In each hub pivot, two angular contact bearings, 7 x 19 x 6, sit back to back in a housing. A shoulder in the housing keeps the outer rings 2 mm apart. The inner rings need the same distance between them, because any difference changes the preload: we want to match the shoulder within 0.002 mm.

The shaft is 7 mm and turns with the inner rings, which are 10.8 mm across and have 0.2 mm bevels at the bore. The shoulder's bore is 13.6 mm and doesn't turn with them. Between the rings the bearing's side lies 0.3 mm back. A nut squeezes the inner rings with 9 kN. The shaft goes in last, so the part has to wait in place between the bearings without it. Its 6 mm threaded end enters first, and behind that a cone 0.5 mm long leads up to the 7 mm. Greased, indoors, 1,200 a year.

The width matters most here, so this is a plain ring whose two faces are ground to the shoulder's 2 mm.

The bore is 7.1 mm, loose enough for the shaft to find its way. Until the shaft arrives, only the housing can hold the ring on centre. That sets the outside at 13 mm: 0.3 mm short of the shoulder all round. Dropped that far, the ring still clears the shaft's 6 mm end by 0.25 mm, and the cone then lifts it onto the 7 mm. Once the shaft is in, it turns without rubbing. It is wider than the inner rings, but the bearing's recessed side leaves it free.

The inner rings press on about 49 mm2, so 9 kN gives 185 MPa. Turned 42CrMo4 carries that without settling. It is blackened, since plating would add thickness to the ground faces.

CAD program (CadQuery, mm):

```python
"""Post spacer. Between the inner rings, as wide as the shoulder"""

import cadquery as cq

POST_BORE = 7
POST_SHOULDER = 2  # width of the shoulder
POST_SPACER = 13  # diameter of the spacer
SPACER_PLAY = 0.1

outer = POST_SPACER
bore = POST_BORE + SPACER_PLAY

result = cq.Workplane("XY").circle(outer / 2).circle(bore / 2).extrude(POST_SHOULDER)
```
